- Four of these run front to back in a test robot's base; the outer two carry the rails of a moving gantry.
- Datum: midway between the two cross beams, floor's top face; plus is rearward.
- Cross beams, 20 thick and 92 high, at ±222, with slots open upward; the joints are glued.
- Deck or rail bed at height 92, from -254.5 to 321.5: M5 at -84, 116, 276; in the outer two also 6 mm dowels at -190, 187. Ledge at 84, ahead of -255 and behind 322; M5 at -305 in the outer two.
- Front skirt's inner face: -410 at the floor, leaning back 37°; its rounded corners come about 1 nearer the noses of the outer two. Rear skirt's: 335, one M4 at height 46.
- Below: M5 at -260, -170, 170, 246; foot studs M10 at -358, 305, reaching 23 up.
- Shaft at 269, height 46: 38 mm bearing housings with three M4 on 49 in the outer two, a bare 32 mm rod through the inner two.
- M5 idler axle at -166, height 46, adjustable by 8. Cables at -282.
- Moving load 90 N; rail sag under 0.1 mm. No metal. 120 a year.

One shape serves all four places: a 38 mm bore holds a bearing housing in the outer pair and clears the 32 mm shaft by 3 in the inner pair. That means one routing program and one drilling jig.

Sag decides the depth. With the full 92 height and windows 48 high, 20 mm laminate has a second moment of about 1.1 million mm⁴. Over the 663 between the feet, 90 N at the middle bends it by about 0.07 mm at 7 GPa. Shear, mostly at the windows, adds about 0.02, so the rail sags by about 0.09, just within the 0.1. That counts on glue filling the halving slots: left dry, they would add another 0.01 and use up the margin.

The halving slots open downward, so the stringers drop into the cross beams from above. They run 5 past mid-height to keep the corner radii clear. The nose is cut at the skirt's 37° and stays about 2 away from it in the inner pair, and about 1 in the outer pair, where the skirt's corners begin.

The idler's axle gets a slot with 8 of travel, which tensions the belt without another part. Foot threads are 26 deep, for studs that reach 23.

CAD program (build123d, mm):

```python
"""Stringer. Heights (z) are from the ground, 44 below the floor's top face; x is from the brief's datum."""

import math
from build123d import *

UP = (0, 0, 1)
DOWN = (0, 0, -1)
REAR = (1, 0, 0)
LEFT = (0, 1, 0)
SIDES = (1, -1)  # left, right
PITCH = {2.5: 0.45, 3: 0.5, 4: 0.7, 5: 0.8, 6: 1.0, 8: 1.0, 10: 1.5}  # coarse, but for M8, which is fine
CLEAR = {2.5: 2.9, 3: 3.4, 4: 4.5, 5: 5.5, 6: 6.6, 10: 11}
LEAD_IN = 0.5
ROUTER_R = 4.5  # inside corners of routed plates
BOND = 0.05  # play of a pin that is glued in
FLOOR_Z = 32
FLOOR_T = 12
FRAME_Z = FLOOR_Z + FLOOR_T
DECK_Z, DECK_T = 146, 10
LEDGE_T = 18
LEDGE_Z = DECK_Z - LEDGE_T
WELL_FRONT = -255
WELL_REAR = 322
SKIRT_T = 4
SKIRT_LEAN = 37
SKIRT_REAR = 339
FRAME_T = 20
BEAM_X = 222
HALVING_PLAY = 0.2
STRINGER_FRONT, STRINGER_NOSE, STRINGER_REAR = -391, 22, SKIRT_REAR - SKIRT_T
FRAME_MID = 90
FOOT_X = (-358, 305)
FOOT_STUD = 35
FLOOR_SCREW_X = (-260, -170, 170, 246)
DECK_SCREW_X = (-84, 116, 276)
BED_DOWEL_X, BED_DOWEL_D, BED_DOWEL_L = (-190, 187), 6, 20
LEDGE_SCREW_X = -305
WIRE_WAY_X = -282
WIRE_WAY_Z = 90
WINDOW_X, WINDOW_L, WINDOW_H, WINDOW_Z = (-65, 75), 120, 48, 85
TENSION = 8  # how far an idler slides
BRACKET_REACH = 37
SHAFT_X, SHAFT_Z = BEAM_X + FRAME_T / 2 + BRACKET_REACH, FRAME_MID
Y_IDLER_X = -166
HOUSING_D = 38
HOUSING_PCD = 49


def at(point, out=UP, along=None):
    """A place on a face whose outward normal is out."""
    return Plane(point, x_dir=along, z_dir=out).location


def ring_of(pcd, count, first=0):
    return [(pcd / 2 * math.cos(a := math.radians(first + 360 * k / count)), pcd / 2 * math.sin(a)) for k in range(count)]


SUNK = (Align.CENTER, Align.CENTER, Align.MAX)


def drill(points, out, d, depth):
    with Locations(*[at(p, out) for p in points]):
        Cylinder(d / 2, depth, align=SUNK, mode=Mode.SUBTRACT)


def cone(points, out, d, top):
    with Locations(*[at(p, out) for p in points]):
        Cone(d / 2, top / 2, (top - d) / 2, align=SUNK, mode=Mode.SUBTRACT)


def seat(points, out, d, depth):
    """A reamed or bored hole with its lead-in."""
    drill(points, out, d, depth)
    cone(points, out, d, d + 2 * LEAD_IN)


def tap(points, out, d, depth):
    """A blind thread; its core hole runs three pitches further."""
    drill(points, out, d, depth)
    drill(points, out, round(d - PITCH[d], 2), depth + 3 * PITCH[d])


def round_inside(sketch, r):
    """Gives every sharp inside corner of a routed outline the cutter's radius."""
    face = sketch.face()
    turns = [Vector(math.cos(k * math.pi / 6 + 0.1), math.sin(k * math.pi / 6 + 0.1)) for k in range(12)]
    fillet([v for v in sketch.vertices() if sum(face.is_inside(Vector(v) + 0.2 * t) for t in turns) > 7], r)


LEAN = math.radians(SKIRT_LEAN)
HOUSING_SCREWS = ring_of(HOUSING_PCD, 3)

top, nose = DECK_Z - DECK_T, FRAME_Z + STRINGER_NOSE
brow = STRINGER_FRONT + (LEDGE_Z - nose) * math.tan(LEAN)
with BuildPart() as beam:
    with BuildSketch(Plane.XZ) as side:
        Polygon((STRINGER_FRONT, FRAME_Z), (STRINGER_REAR, FRAME_Z), (STRINGER_REAR, LEDGE_Z), (WELL_REAR - 5, LEDGE_Z), (WELL_REAR - 5, top),
                (WELL_FRONT + 5, top), (WELL_FRONT + 5, LEDGE_Z), (brow, LEDGE_Z), (STRINGER_FRONT, nose), align=None)
        with Locations(*[(s * BEAM_X, FRAME_Z) for s in SIDES]):  # halving slots
            Rectangle(FRAME_T + HALVING_PLAY, 2 * (FRAME_MID - FRAME_Z + 5), mode=Mode.SUBTRACT)
        round_inside(side, ROUTER_R)
        with Locations(*[(x, WINDOW_Z) for x in WINDOW_X]):
            SlotOverall(WINDOW_L, WINDOW_H, mode=Mode.SUBTRACT)
        with Locations((Y_IDLER_X, SHAFT_Z)):  # the idler's axle slides here to tension the belt
            SlotCenterToCenter(TENSION, CLEAR[5], mode=Mode.SUBTRACT)
    extrude(amount=FRAME_T / 2, both=True)
    drill([(WIRE_WAY_X, FRAME_T / 2, WIRE_WAY_Z)], LEFT, 24, FRAME_T)
    drill([(SHAFT_X, FRAME_T / 2, SHAFT_Z)], LEFT, HOUSING_D, FRAME_T)
    for s in SIDES:
        cone([(SHAFT_X, s * FRAME_T / 2, SHAFT_Z)], (0, s, 0), HOUSING_D, HOUSING_D + 2 * LEAD_IN)
    drill([(SHAFT_X + u, FRAME_T / 2, SHAFT_Z + v) for u, v in HOUSING_SCREWS], LEFT, 4, FRAME_T)
    tap([(x, 0, FRAME_Z) for x in FLOOR_SCREW_X], DOWN, 5, 15)
    tap([(x, 0, FRAME_Z) for x in FOOT_X], DOWN, 10, FOOT_STUD - FLOOR_T + 3)
    tap([(STRINGER_REAR, 0, FRAME_MID)], REAR, 4, 14)
    tap([(x, 0, top) for x in DECK_SCREW_X], UP, 5, 17)
    seat([(x, 0, top) for x in BED_DOWEL_X], UP, BED_DOWEL_D + BOND, BED_DOWEL_L - DECK_T + 1)
    tap([(LEDGE_SCREW_X, 0, LEDGE_Z)], UP, 5, 14)

result = beam.part
```
